A camera hangs from one side of a yoke and tilts about a single pin. Design that pin; we build 100 a year.

Measure from the yoke arm's inner face, positive toward the camera. The arm is 12 mm thick with a 12 mm bore. On the camera's side come a 1 mm washer, then a 6 mm bracket with a plastic bush of 12 mm bore. The bush's flange, 20 mm across, ends at +8. The camera's wall is at +11.

At the arm's outer face lie a washer with a 6.4 mm hole and disc springs. An M6 screw draws the pin outward through them with 590 N, reaching 11 mm into it. The stack may wear by up to 1 mm. Two M4 set screws with 2 mm nylon tips come down through the arm at -3.25 and -8.75, to stop the pin turning.

The worst bending, when someone leans on the camera, is 10 N m at the datum, with 430 N of shear.

The pin is a cantilever, a tie rod and a bearing journal. At the arm's inner face it is 12 mm thick with a 6 mm thread inside, a section modulus of about 157 mm³. Bending of 10 N m gives about 65 MPa. Quenched and tempered 42CrMo4 bar has ample reserve, and needs no heat treatment after turning.

The shank is 11.95 mm, so it slides in the arm and the springs can draw it. It is 19 mm long under the head and ends 1 mm inside the arm's outer face, so the screw can be tightened again until 1 mm has worn away. The head covers the bush's flange at 20 mm across. At 2 mm thick it leaves 1 mm to the camera.

A slot 2.1 mm wide, 1 mm deep and 10 mm long, open at the pin's end, takes both nylon tips and lets the pin slide. On a plain flat the tips would bear within 1 mm of the middle, and resist little torque. At a friction of 0.15 the bush's flange drags the head round with 590 N × 0.15 × 8.3 mm, about 0.7 N m. On a 1 mm lever that is over 700 N, or more than 110 MPa on the two tips, and nylon yields at about 70 MPa. So with a flat the pin could turn with the camera and work its screw loose. The slot's sides hold the tips at a lever of about 5.4 mm, where they share some 135 N, or 38 MPa. The steel behind a 1 mm tip clears the pin by only 0.1 mm, so the set screws are turned down until their tips just touch the slot's floor, and held there with threadlocker. The grip still needs a test.

The part in FreeCAD (millimetres):

```python
"""Pitch pin. The underside of its head lies on z = 0, which is +8 from the yoke arm's inner face, and z runs away from the camera; the slot for the set screws' tips looks toward +y, which is up."""

import FreeCAD as App
import Part
from FreeCAD import Vector

EDGE = 0.5  # edge break and lead-in
YOKE_ARM = 12
WASHER_T = 1
FLOAT = 1
RUN = 0.05
PIN_D = 12
PIN_HEAD = 20
PIN_HEAD_T = 2
PIN_SLOT_W = 2.1  # its sides hold the set screws' 2 mm nylon tips
PIN_SLOT_DEPTH = 1
PIN_SLOT_L = 10
BUSH_FLANGE_T = 1
DRAW_TAP = 12.5
ARM_T = 6
PIN_L = BUSH_FLANGE_T + ARM_T + WASHER_T + YOKE_ARM - FLOAT
PITCH = {2: 0.4, 2.5: 0.45, 3: 0.5, 4: 0.7, 5: 0.8, 6: 1}


def hole(d, depth):
    return Part.makeCylinder(d / 2, depth, Vector(0, 0, -depth))


def tapped(d, depth):
    """A blind thread, drilled three pitches deeper."""
    return hole(d, depth).fuse(hole(d - PITCH[d], depth + 3 * PITCH[d])).removeSplitter()


def half_section(*corners):
    """A turned piece's half section from its (diameter, height) corners."""
    points = [Vector(d / 2, 0, z) for d, z in corners]
    return Part.Face(Part.makePolygon(points + points[:1]))


d = PIN_D - RUN
pin = half_section((0, -PIN_HEAD_T), (PIN_HEAD, -PIN_HEAD_T), (PIN_HEAD, 0), (d, 0), (d, PIN_L - EDGE), (d - 2 * EDGE, PIN_L), (0, PIN_L)).revolve(Vector(0, 0, 0), Vector(0, 0, 1), 360)

r = PIN_SLOT_W / 2
y = PIN_D / 2 - PIN_SLOT_DEPTH
bottom = PIN_L - PIN_SLOT_L
top = PIN_L + PIN_SLOT_L  # half of it lies beyond the pin's end
a = Vector(-r, y, top)
b = Vector(-r, y, bottom + r)
c = Vector(r, y, bottom + r)
e = Vector(r, y, top)
outline = Part.Wire([
    Part.LineSegment(a, b).toShape(),
    Part.Arc(b, Vector(0, y, bottom), c).toShape(),
    Part.LineSegment(c, e).toShape(),
    Part.LineSegment(e, a).toShape(),
])
slot = Part.Face(outline).extrude(Vector(0, PIN_SLOT_DEPTH, 0))
pin = pin.cut(slot)
pin = pin.cut(tapped(6, DRAW_TAP).translated(Vector(0, 0, PIN_L)))

result = pin.removeSplitter()
Part.show(result)
```
